The connector box behind a robot's base is closed at the rear by a flat 4 mm steel plate, and the joint between them must keep out water jets and grinding dust. The box's machined rim measures about 220 × 177 mm outside, with 8 mm corners, round an opening of 196 × 153 mm with 12 mm corners. From the middle of the lower edge, M5 screws pass at 103.5 mm to each side at heights of 18, 83 and 148 mm, and at 0 and 60 mm to each side at heights of 6.5 and 170.5 mm. The plate comes off for service. Temperatures run from 0 to 45 °C, with some oil and grease about. 900 sets are built a year.

The plate has to come off again, so I choose a loose flat gasket over a bead of sealant. Nitrile rubber stands the grease and this temperature range. It is die cut from 1 mm sheet and meant to be squeezed to 0.8 mm, or 20%.

It covers the whole 12 mm rim, with the outside and the opening following the box. That leaves the most rubber round the screws: with 5.5 mm holes there are 2.75 mm between a hole and the opening, and 3.75 mm to the outer edge. The inner strip runs unbroken past all twelve screws, so water that creeps along a thread still meets rubber before it reaches the box. The holes also hold the gasket in place while the plate is fitted.

The model, in CadQuery:

```python
"""Plate gasket, in the frame of the robot's base: x forward, z up. The middle of the box's lower edge is at y = 0, z = 2, and the box's rear rim at x = -256."""

import cadquery as cq


def grid(us, vs):
    return [(u, v) for u in us for v in vs]


GASKET, GAP = 1, 0.8  # as cut, as squeezed
BOX_REAR = -256
BOX_HALF = 110
BOX_BOTTOM = 2
BOX_TOP = 179
BOX_EDGE_R = 8
BOX_WALL = 12
BOX_ROOM_R = 12
SCREW_HOLE = 5.5  # clearance hole for M5
SCREW_SPOTS = grid((-103.5, 103.5), (20, 85, 150)) + grid((-60, 0, 60), (8.5, 172.5))

high = BOX_REAR - (GAP + GASKET) / 2
width, height = 2 * BOX_HALF, BOX_TOP - BOX_BOTTOM
middle = (BOX_BOTTOM + BOX_TOP) / 2

opening = (
    cq.Workplane("YZ", origin=(high, 0, middle))
    .rect(width - 2 * BOX_WALL, height - 2 * BOX_WALL)
    .extrude(GASKET)
    .edges("|X")
    .fillet(BOX_ROOM_R)
)

screws = (
    cq.Workplane("YZ", origin=(high, 0, 0))
    .pushPoints(SCREW_SPOTS)
    .circle(SCREW_HOLE / 2)
    .extrude(GASKET)
)

gasket = (
    cq.Workplane("YZ", origin=(high, 0, middle))
    .rect(width, height)
    .extrude(GASKET)
    .edges("|X")
    .fillet(BOX_EDGE_R)
    .cut(opening)
    .cut(screws)
)

result = gasket
```
